- Closes an air motor spindle, clamps its motor and turns supply and exhaust downwards.
- Datum: the motor's rear plate. Angles anticlockwise from the right, seen from behind.
- Plate: 3 mm ports at 7 mm radius, supply at 215, exhaust at -35, 0 and 35 degrees. An 8.8 mm wave washer on the axis needs backing at the datum. A 1.5 mm pin, 8 mm below the axis, stands out 2.5 mm. The motor is pinned to the cap outside the housing, slides in with it and turns with it until clamped.
- A 1 mm rubber gasket, shaped to suit, needs 20% squeeze.
- Housing: 19 mm bore, then M20x0.5 from 1.8 to 6.8 mm.
- Pipes: 6.98 mm outside, cone of 30 degrees a side, O-ring, studs M5.5x0.5 (supply, bore 3.5 mm) and M6x0.5 (exhaust, bore 4 mm). Their hose joints are 16.2 mm across corners.
- Without pipes it passes a 22 mm bore.
- 5 bar; 100 N sideways on a joint; 0.36 N m unscrewing.
- Coolant spray. Low cost, 1,500 a year.

With its angled holes this part needs much machining, so I make it from aluminium 7075, which cuts faster than stainless. It is turned, milled and drilled, then anodised against coolant.

The front face has a recess 0.8 mm deep for the gasket. Lands above and below it clamp the motor metal on metal. The recess sits 0.8 mm high, which leaves room for the pin's hole in the lower land. An 8.8 mm boss backs the wave washer.

Arc slots lead from the plate's ports up to drillings at 125 and 55 degrees, which meet the blind ends of the pipe ports.

Parallel pipes far enough apart for the joints would overhang the 18.9 mm body. Mine start 4.8 mm either side of the axis, at their cone seats, and splay 10 degrees each way. About 1.4 mm of metal remains between the threads. A 7 mm socket outside each cone steadies the pipe against side loads.

Flats 17 mm across take the spanner, and thread locker resists the unscrewing torque.

The model, in build123d:

```python
"""Rear cap."""

from math import cos, radians, sin, tan
from build123d import *

LENGTH = 119
EDGE, BREAK = 0.3, 0.15  # chamfers, broken edges
PITCH = 0.5  # of all fine threads
PLAY = 0.04
FRONT_BEARING = (6, 13, 5)  # 686
REAR_BEARING = (4, 9, 4)  # 684
ROTOR_WAVE = (8.8, 7.2, 0.15, 0.8)  # 1.1 high when free
NOSE_L = 24.5
BODY_THREAD, BODY_THREAD_L, SPIGOT_L, TAIL_BEARING_SINK = 20, 5, 9, 1  # M20x0.5 at both ends of the housing
STACK_D = 19
COVER_H = 2
COVER_GAP = 0.3
LOCK_NUT_L = 3.5
GEAR_W = 6
GEAR_FLOAT = 0.1
CARRIER_T = 5
CARRIER_COLLAR_L = 0.5
HUB_L = 9.5
HUB_GAP = 0.5
THRUST_L = 4
CYLINDER_L = 24
WEB = 1
REAR_FLOAT = 0.2
PORT_D = 3
PORT_R = 7
EXHAUST_ANGLES = (-35, 0, 35)
PIN_R = 8
PIN_HOLE_D = 1.6
PIN_DEPTH = 3.8
GASKET_T, GASKET_SQUEEZE, GASKET_BORE, GASKET_W, GASKET_Y = 1, 0.2, 9, 14.4, 0.8
CAP_D, CAP_L, CAP_AF, CAP_COLLAR_L = 18.9, 12.2, 17, 1.8
RECESS_W, RECESS_DEPTH, BOSS_D = GASKET_W + 0.2, GASKET_T - GASKET_SQUEEZE, GASKET_BORE - 0.2
DUCT_WALL, DUCT_ANGLE, KIDNEY_DEPTH = 0.8, 55, 5.5
PIPE_FROM_END, PIPE_OFFSET, SPLAY, PIPE_SEAT, SEAT_ANGLE = 6, 4.3, 10, 2.8, 30
INLET_THREAD, EXHAUST_THREAD = 5.5, 6  # M5.5x0.5 and M6x0.5
TAP_L = 7.3
PORT_DEPTH = 8.3
PIPE_WALL = 1
GLAND_L = 1.2
GLAND_OVER = 0.2
PIPE_D = 7
NOSE_X = COVER_H + COVER_GAP
SEAM_X = NOSE_X + NOSE_L
LOCK_NUT_X = SEAM_X + SPIGOT_L - TAIL_BEARING_SINK
TANG_X = LOCK_NUT_X + LOCK_NUT_L
CARRIER_X = TANG_X + HUB_GAP
RING_X = CARRIER_X + HUB_L
PLANET_X = RING_X + CARRIER_COLLAR_L + CARRIER_T + GEAR_FLOAT
THRUST_X = PLANET_X + GEAR_W + GEAR_FLOAT
FRONT_PLATE_X = THRUST_X + THRUST_L
CYLINDER_X = FRONT_PLATE_X + FRONT_BEARING[2] + WEB
REAR_PLATE_X = CYLINDER_X + CYLINDER_L
REAR_BEARING_X = REAR_PLATE_X + WEB + REAR_FLOAT
ROTOR_WAVE_X = REAR_BEARING_X + REAR_BEARING[2]
GASKET_X = ROTOR_WAVE_X + ROTOR_WAVE[3]
CAP_X = GASKET_X


def steps(z, *lands):
    """A stepped profile that starts at z; each land is (diameter, z of its end)."""
    points = []
    for d, end in lands:
        points += [(d, z), (d, end)]
        z = end
    return points


def chamfered(profile, front=EDGE, rear=EDGE):
    """The profile with its two ends chamfered; negative sizes for a bore."""
    (d0, z0), *middle, (d1, z1) = profile
    start = [(d0 - 2 * front, z0)] * bool(front) + [(d0, z0 + abs(front))]
    return start + middle + [(d1, z1 - abs(rear))] + [(d1 - 2 * rear, z1)] * bool(rear)


def half_section(outside, inside=None):
    inside = inside or [(0, outside[0][1]), (0, outside[-1][1])]
    with BuildSketch(Plane.XZ) as section:
        Polygon(*dict.fromkeys((d / 2, z) for d, z in inside + outside[::-1]), align=None)
    return section.sketch


def polar(r, angle):
    return r * cos(radians(angle)), r * sin(radians(angle))


def drilled(d, depth, start=0, point=140):
    """A blind hole with its drill point, as a profile."""
    return [(d, start), (d, depth), (0, depth + d / 2 / tan(radians(point / 2)))]


def cavity(profile):
    """The room of a stepped hole."""
    with BuildPart() as room:
        revolve(half_section(profile), Axis.Z)
    return room.part


CAP_END = LENGTH - CAP_X
CAP_SPIGOT_L = CAP_END - CAP_L
CAP_PORT_Z = CAP_END - PIPE_FROM_END
DUCT_L = CAP_PORT_Z + 1
CAP_OUT = [*chamfered(steps(0, (STACK_D - 2 * PLAY, CAP_SPIGOT_L - BODY_THREAD_L)), BREAK, 0),
           *chamfered(steps(CAP_SPIGOT_L - BODY_THREAD_L, (BODY_THREAD, CAP_SPIGOT_L), (CAP_D, CAP_END)))]
SIDES = {-1: INLET_THREAD, 1: EXHAUST_THREAD}


def port_seat(side):
    """The small end of the cone in the cap that a pipe seats on; its z points out along the pipe."""
    out = Vector(*polar(1, side * SPLAY - 90))
    return Plane(Vector(side * PIPE_OFFSET, 0, CAP_PORT_Z) + out * PIPE_SEAT, x_dir=(0, 0, 1), z_dir=out)


def seat_cone(thread, d):
    """Where a pipe's seat, which also leads its O-ring in, is d across."""
    return (d - thread - GLAND_OVER) / 2 / tan(radians(SEAT_ANGLE))


def duct(side):
    """The drilling from the cap's face to a port, as wide as the pipe's bore: diameter, radius and angle."""
    d = SIDES[side] - 2 * PIPE_WALL
    return d, (CAP_D - d) / 2 - DUCT_WALL, 90 - side * (90 - DUCT_ANGLE)


with BuildPart() as cap:
    revolve(half_section(CAP_OUT), Axis.Z)
    with BuildSketch(Plane.XY.offset(CAP_SPIGOT_L + CAP_COLLAR_L)):  # spanner flats
        Circle(CAP_D)
        Rectangle(2 * CAP_D, CAP_AF, mode=Mode.SUBTRACT)
    extrude(amount=CAP_L, mode=Mode.SUBTRACT)
    with BuildSketch():  # recess for the gasket; the lands above and below it clamp the motor, metal on metal
        with Locations((0, GASKET_Y)):
            Rectangle(2 * CAP_D, RECESS_W)
        Circle(BOSS_D / 2, mode=Mode.SUBTRACT)  # the boss holds the gasket's bore and backs the wave washer
    extrude(amount=RECESS_DEPTH, mode=Mode.SUBTRACT)
    for side, thread in SIDES.items():
        duct_d, duct_r, angle = duct(side)
        with BuildSketch():  # arc slot between the duct and the rear plate's ports
            SlotArc(CenterArc((0, 0), PORT_R, angle, side * (EXHAUST_ANGLES[0] - DUCT_ANGLE)), PORT_D)
        extrude(amount=KIDNEY_DEPTH, mode=Mode.SUBTRACT)
        with Locations(polar(duct_r, angle)):
            add(cavity(drilled(duct_d, DUCT_L)), mode=Mode.SUBTRACT)
        port = [*steps(-CAP_D, (PIPE_D, -seat_cone(thread, PIPE_D))), *steps(0, (thread + GLAND_OVER, GLAND_L), (thread, TAP_L)),
                *drilled(thread - PITCH, PORT_DEPTH, TAP_L)]
        with Locations(port_seat(side)):  # socket that steadies the pipe, cone seat, O-ring gland, thread, tap drill
            add(cavity(port), rotation=(180, 0, 0), mode=Mode.SUBTRACT)
    with Locations(Location((0, -PIN_R, 0), (180, 0, 0))):
        Hole(PIN_HOLE_D / 2, PIN_DEPTH)

result = cap.part
```
